A folding quadcopter arm needs something that catches it when it is swung open and lets go again by hand. 8,000 a year.

The arm is a 12 mm tube, lying midway between a floor and a roof 20 mm apart. Your station is 16 mm from its pivot; the motor is at 82 mm. Take the open tube's centre as zero; the tube swings in from the plus side. The roof has 2.2 mm holes at -9.5 and +7.5, the floor a 2.2 mm hole at -9.5 and a 1.6 mm one, 1.6 deep, at -5.7.

It must set the open position. Motor thrust lifts the tube against it with up to 41 N, and the motor's torque tries to fold the arm with 0.075 N m. Hold at least three times that, yet let go below 10 N of push at the motor. No loose pieces, and thousands of cycles.

The part is a spring and a stop in one, so I mould it in acetal, which bends repeatedly and slides well.

It is an upright C, open toward the plus side, 7 mm wide, on a 6 mm post screwed at both ends. A 1.5 mm peg in the small hole keeps it from turning. The C's back stops the tube. The upper jaw lies flat against the roof, so the 41 N go straight into that and its screw only locates it.

The lower jaw springs. Its lip stands 1.4 mm above the latched tube's underside and 0.7 mm higher when free; the round on its edge takes 0.1 mm off, so it bends 2.0 mm as the tube passes. A 1.1 mm slit frees it from the post, so that it bends along its whole arc. It tapers from 3 mm at the back to 1.8 mm under the tube to even out the strain.

I estimate release at 5.5 N on the motor, or 0.45 N m, six times the torque. That needs a test.

The model, in build123d:

```python
"""Latch. The latched tube lies along y through the origin, and comes in from +x. The lower jaw is drawn free."""

from math import acos, radians, sin, tan
from build123d import *

GAP = 20  # between floor and roof
PILOT = 1.6  # for 2 mm thread-forming screws
DRAFT = 0.6
TUBE_D = 12
LEAD_IN = 0.5
EDGE = 0.3
LATCH_POST, LATCH_BAR = 9.5, 7.5  # its screws, before and behind the tube
LATCH_W, LATCH_WEB = 7, 3
LATCH_POST_D = 6
LATCH_BAR_ENDS = (-4, 10)
LATCH_PILOTS = (6, 4.2)  # depths in the post's top and foot
LATCH_PEG, LATCH_PEG_D, LATCH_PEG_L = 5.7, 1.5, 1.3  # keeps it from turning, in the floor's small hole
JAW_CENTRE, JAW_R = (-1, 0.1), 8  # the lower jaw's back lies off the tube's centre, which tapers it for an even strain, 2.3% as the tube passes
JAW_SLIT, JAW_SLIT_END = 1.1, 16  # frees the jaw from the post, up to so many degrees above the tube's centre
LIP, LIP_ROUND = 1.4, 0.3  # latched, the lip stands so far above the tube's underside, on a flank of 40 degrees
PRELOAD = 0.7  # free, it stands so much higher, before its edge is rounded
JAW_TIP, JAW_RAMP, JAW_KEEL = 6.5, 30, -65  # its tip, its lead-in, the angle at which its back runs out straight
JAW_ROOM = 0.15  # under the upper jaw, which bears the thrust but doesn't rub
BELOW = (Align.CENTER, Align.CENTER, Align.MAX)


def rounded(corners):
    """A face through (x, y, radius) corners."""
    points, runs = [Vector(x, y) for x, y, _ in corners], []
    for k, (here, (_, _, radius)) in enumerate(zip(points, corners)):
        back, on = (points[k - 1] - here).normalized(), (points[(k + 1) % len(points)] - here).normalized()
        half = acos(back.dot(on)) / 2
        crest = here + (back + on).normalized() * radius * (1 / sin(half) - 1)
        runs.append((here + back * radius / tan(half), crest, here + on * radius / tan(half)))
    edges = [Edge.make_line(runs[k - 1][2], run[0]) for k, run in enumerate(runs) if (runs[k - 1][2] - run[0]).length > 1e-6]
    edges += [Edge.make_three_point_arc(*run) for run, corner in zip(runs, corners) if corner[2]]
    face = Face(Wire(edges))
    return Sketch([face if face.normal_at().Z > 0 else -face])


def pilot(depth):
    """A cored hole for a thread-forming screw, from z = 0 down."""
    return Solid.make_cone(PILOT / 2 + 0.05, PILOT / 2 + 0.05 - depth * tan(radians(DRAFT)), depth, Plane(origin=(0, 0, 0), z_dir=(0, 0, -1)))


def latch_pilots():
    """In the post's top, the upper jaw and the post's foot."""
    return [Pos(-LATCH_POST, 0, GAP / 2) * pilot(LATCH_PILOTS[0]), Pos(LATCH_BAR, 0, GAP / 2) * pilot(GAP / 2),
            Location((-LATCH_POST, 0, -GAP / 2), (180, 0, 0)) * pilot(LATCH_PILOTS[1])]


bore, top, seat = TUBE_D / 2, GAP / 2, TUBE_D / 2 + 0.02
crest = (bore * sin(acos(1 - LIP / bore)), LIP + PRELOAD - bore)
tip = (JAW_TIP, crest[1] - (JAW_TIP - crest[0]) * tan(radians(JAW_RAMP)))
crown, heel, keel = [Vector(JAW_CENTRE) + Vector(JAW_R, 0).rotate(Axis.Z, angle) for angle in (90, 180, JAW_KEEL)]
bar = [(LATCH_BAR_ENDS[0], LATCH_W / 2, 0), (LATCH_BAR_ENDS[1] / 2, LATCH_W / 2, 0), (LATCH_BAR_ENDS[1], LATCH_WEB / 2, 1.7)]
with BuildPart() as latch:
    with Locations((-LATCH_POST, 0)):
        Cylinder(LATCH_POST_D / 2, GAP)
    with BuildSketch(Plane.XZ):
        Polygon((-LATCH_POST, 0), (-seat - 1, 0), (LATCH_BAR_ENDS[0], bore), (LATCH_BAR_ENDS[0], top), (-LATCH_POST, top), align=None)  # web
        with Locations((-LATCH_POST, -top)):
            Rectangle(LATCH_POST - LATCH_PEG + LATCH_PEG_D, 1, align=Align.MIN)  # foot
    extrude(amount=LATCH_WEB / 2, both=True)
    with Locations((-LATCH_PEG, 0, -top)):
        Cylinder(LATCH_PEG_D / 2, LATCH_PEG_L, align=BELOW)
    chamfer(latch.edges().group_by(Axis.Z)[0], EDGE)
    with BuildSketch(Plane.XZ):
        with BuildLine(mode=Mode.PRIVATE) as slit:
            CenterArc(JAW_CENTRE, JAW_R + JAW_SLIT / 2, 180 - JAW_SLIT_END, JAW_SLIT_END + 60)
        SlotArc(slit.edge(), JAW_SLIT)
    extrude(amount=LATCH_W, both=True, mode=Mode.SUBTRACT)
    with BuildSketch(Plane.XZ) as jaw:
        with BuildLine():
            ThreePointArc((0, bore + JAW_ROOM), (-seat, 0), (0, -seat))
            TangentArc((0, -seat), crest, tangent=(1, 0))
            Polyline(crest, tip, (JAW_TIP, tip[1] - 1), keel)
            ThreePointArc(keel, heel, crown)
            Polyline(crown, (bore / 2, bore + LEAD_IN), (0, bore + JAW_ROOM))
        make_face()
        fillet(jaw.vertices().sort_by_distance(crest)[0], LIP_ROUND)
    extrude(amount=LATCH_W / 2, both=True)
    with BuildSketch(Plane.XY.offset(top)):
        add(rounded([*[(x, -y, r) for x, y, r in bar], *reversed(bar)]))  # upper jaw
    extrude(amount=bore + LEAD_IN - top)
    add(latch_pilots(), mode=Mode.SUBTRACT)

result = latch.part
```
